A robot's hood tips back by 90° on two arms, and its full dirt hopper is then drawn out onto the hood's frame. Points are (rearward, up) from the hinge axis, hood shut.

- Hinge: 10 mm sleeve. The arm has 5.9 mm of width there, less 0.9 for a wave washer.
- A 25 mm square frame tube, centred 53 ahead of the hinge at its height, must stop the open hood from above.
- Friction stay: 8 mm pin at (-45, 45), 300 N.
- The hood's skin drops in from above on an 8 mm stud at (43, 20) and an M6 knob at (-121, 472).
- A cross tie meets the inner face for good, covering (-13 to 22, 104 to 130).
- The skin's inside passes (63, 0), (54, 110), (26, 298), (-13, 417), (-77, 493); its skirt is 65 below.
- Load, open: 33 Nm per arm.
- 300 a year.

All the interfaces lie in one plane, and the slot leaves 5 mm, so the arm is a laser-cut 5 mm plate in S235. It's welded to the tie and powder coated, except in the hinge's bore and on a 24 mm circle round it on both faces, which are masked: two coats of about 0.08 mm would make 5.16 mm where there's room for 5. Plate that measures over 5 mm is ground back there first.

Its spine follows the hood's curve just inside the skin. The stud gets an open-topped hook, 9 mm wide, and the knob a 6.6 mm fork, so the skin lifts straight out. A small ear holds the stay's pin in an 8.2 mm hole.

The stop is a tail below the hinge, with its front edge 12.5 mm behind the axis. Turned by 90° that edge comes level with the tube's underside and presses up against it. There 33 Nm on about 49 mm is 670 N. Where the tail begins, 19 mm from the contact's middle, a section 25.5 mm deep has W = 542 mm³: about 24 MPa.

Corners are rounded by 4 mm.

CAD program (FreeCAD, mm):

```python
"""Hinge arm. Its ear takes the stay; its tail comes up under the square frame tube and stops the open hood. The hood drops into its hook and its fork."""

import math

import FreeCAD as App
import Part
from FreeCAD import Vector

CLEAR = {3: 3.4, 4: 4.5, 5: 5.5, 6: 6.6, 8: 9}  # ISO 273 clearance holes
PLATE = 5
TUBE = 25
HOOD_MOUNTS, STAY_EYE = {"hinge": (43, 20), "hood": (-121, 472)}, (-45, 45)  # from the hinge: the hood's stud in the arm's hook, its knob in the arm's fork
HOOD_LIFT = 25


def rounded(points, radius):
    """Closed wire through the points, with every corner rounded."""
    points = [Vector(x, y, 0) for x, y in points]
    corners = []
    for i, p in enumerate(points):
        u = (points[i - 1] - p).normalize()
        v = (points[(i + 1) % len(points)] - p).normalize()
        half = u.getAngle(v) / 2
        setback = radius / math.tan(half)
        middle = p + (u + v).normalize() * (radius / math.sin(half) - radius)
        corners.append((p + u * setback, middle, p + v * setback))
    edges = []
    for i, (start, middle, end) in enumerate(corners):
        edges.append(Part.Arc(start, middle, end).toShape())
        edges.append(Part.LineSegment(end, corners[(i + 1) % len(corners)][0]).toShape())
    return Part.Wire(edges)


def slot(x, z, width):
    """Slot with a round bottom at (x, z), open at the top."""
    r = width / 2
    left, right = Vector(x - r, z, 0), Vector(x + r, z, 0)
    lift = Vector(0, HOOD_LIFT, 0)
    bottom = Part.Arc(left, Vector(x, z - r, 0), right).toShape()
    sides = Part.makePolygon([right, right + lift, left + lift, left])
    return Part.Face(Part.Wire([bottom] + sides.Edges)).extrude(Vector(0, 0, PLATE))


def hole(x, z, d):
    return Part.makeCylinder(d / 2, PLATE, Vector(x, z, 0))


outline = rounded([(-15, -12), (TUBE / 2, -30), (TUBE / 2, -58), (38, -58), (38, -12), (56, 4), (56, 36), (38, 36), (28, 134), (0, 230), (-4, 345),
                   (-34, 428), (-100, 490), (-137, 490), (-137, 456), (-98, 456), (-55, 415), (-29, 340), (-28, 140), (-14, 56), (-56, 56), (-56, 34), (-30, 34),
                   (-15, 12)], 4)
arm = Part.Face(outline).extrude(Vector(0, 0, PLATE))
for (x, z), width in zip(HOOD_MOUNTS.values(), (CLEAR[8], CLEAR[6])):
    arm = arm.cut(slot(x, z, width))
arm = arm.cut(hole(0, 0, 10.2))
arm = arm.cut(hole(*STAY_EYE, 8.2))

result = arm
Part.show(result)
```
